This pin locks a tow hitch's shank into the vehicle's receiver. The owner fits and removes it by hand, often with gloves on. Positions are from the shank's centreline, along the pin.

- The receiver is 63.5 mm wide outside and drilled for a 5/8 in pin; the shank's own hole is 16.5 mm.
- It carries 19.1 kN of towing or braking force, shared by the receiver's two walls.
- It must not pass through from the near side. On the far side a bought R-clip of 3 mm wire, for pins of 12 to 19 mm, holds it.
- Rain, grit and road salt.
- Yearly need: 10,000.

One bent rod can be pin, stop and handle at once. I use 16 mm C45 stock, cut, cross-drilled, bent hot and zinc plated. Bent cold, the outside of the bend would stretch by 8 / 24 = 33%, about twice what C45 stands in a tensile test, and could crack. In double shear it sees 19,100 / (2 × 201) = 47.5 MPa.

The straight part is 88 mm long: 35 mm from the centreline to the bend and 53 mm to the far end. The bend therefore starts just 3 mm outside the receiver's wall. It turns 55° at a 24 mm radius, and 38 mm of straight rod beyond it gives the hand a hold.

The 4 mm clip hole sits 10 mm from the end, about 11 mm outside the receiver. Its axis is square to the plane of the bend. Chamfers of 1.5 mm lead the pin in.

Stock rod has a price: plated, it is 0.14 mm over 5/8 in. It passes the shank's hole, but not a receiver hole reamed tight to size.

The model, in CadQuery:

```python
"""Hitch pin, from its far end, x toward the near side; the shank's centreline is at x = PIN_FAR."""

import math

import cadquery as cq

PIN_D, PIN_BEND, PIN_R, PIN_NEAR, PIN_GRIP, PIN_CHAMFER = 16, 55, 24, 35, 38, 1.5  # stock rod for 5/8 in
PIN_FAR = 53
PIN_CLIP_Y = 43
CLIP_HOLE = 4


def elbow(first, angle, radius, second):
    """A line along x from the origin, bent down through angle."""
    a = math.radians(angle)
    return (
        cq.Workplane("XZ")
        .lineTo(first, 0)
        .threePointArc(
            (first + radius * math.sin(a / 2), -radius * (1 - math.cos(a / 2))),
            (first + radius * math.sin(a), -radius * (1 - math.cos(a))),
        )
        .polarLine(second, -angle)
    )


def bent_rod(path, d, end_chamfer=0):
    rod = cq.Workplane("YZ").circle(d / 2).sweep(path)
    if end_chamfer:
        rod = rod.faces("%PLANE").edges().chamfer(end_chamfer)
    return rod


rod = bent_rod(elbow(PIN_FAR + PIN_NEAR, PIN_BEND, PIN_R, PIN_GRIP), PIN_D, PIN_CHAMFER)
clip_hole = (
    cq.Workplane("XZ")
    .center(PIN_FAR - PIN_CLIP_Y, 0)
    .circle(CLIP_HOLE / 2)
    .extrude(PIN_D, both=True)
)

result = rod.cut(clip_hole)
```
